A buffer's M12 bolt has its hexagon head, 18 mm across flats, buried in a glass-filled plastic base. The bolt clamps a steel disc with a 13 mm hole against the crane. The distance from the head's underside to the disc is 6 mm, and today only plastic would fill it.

Plastic creeps under a steady clamp load, and the bolt would go slack. Fill that gap with something that carries the clamp load of 8 kN, from a buffer screwed in by hand. It is moulded into the base together with the bolt, so it must slip over the thread beforehand. Volume is 10,000 a year, and it should cost next to nothing.

A short steel tube does the whole job: it passes the clamp load from head to disc, and the plastic round it stays unloaded. I saw it from stock tube, 16 x 1.5 mm in S235, then tumble and plate it.

The length is the 6 mm gap. The 13 mm bore slips over the M12 thread and matches the disc's hole, so the full ring rests on steel. At 16 mm outside it stays under the 18 mm head. Its section is 68 mm², so 8 kN makes 117 N/mm², half the yield of this steel.

The model, in FreeCAD:

```python
"""Buffer sleeve."""

import FreeCAD as App
import Part
from FreeCAD import Vector

SLEEVE_D, SLEEVE_WALL, SLEEVE_L = 16, 1.5, 6  # the bolt clamps the disc through steel

base = Vector(0, 0, -SLEEVE_L)
sleeve = Part.makeCylinder(SLEEVE_D / 2, SLEEVE_L, base)
sleeve = sleeve.cut(Part.makeCylinder(SLEEVE_D / 2 - SLEEVE_WALL, SLEEVE_L, base))

result = sleeve
Part.show(result)
```
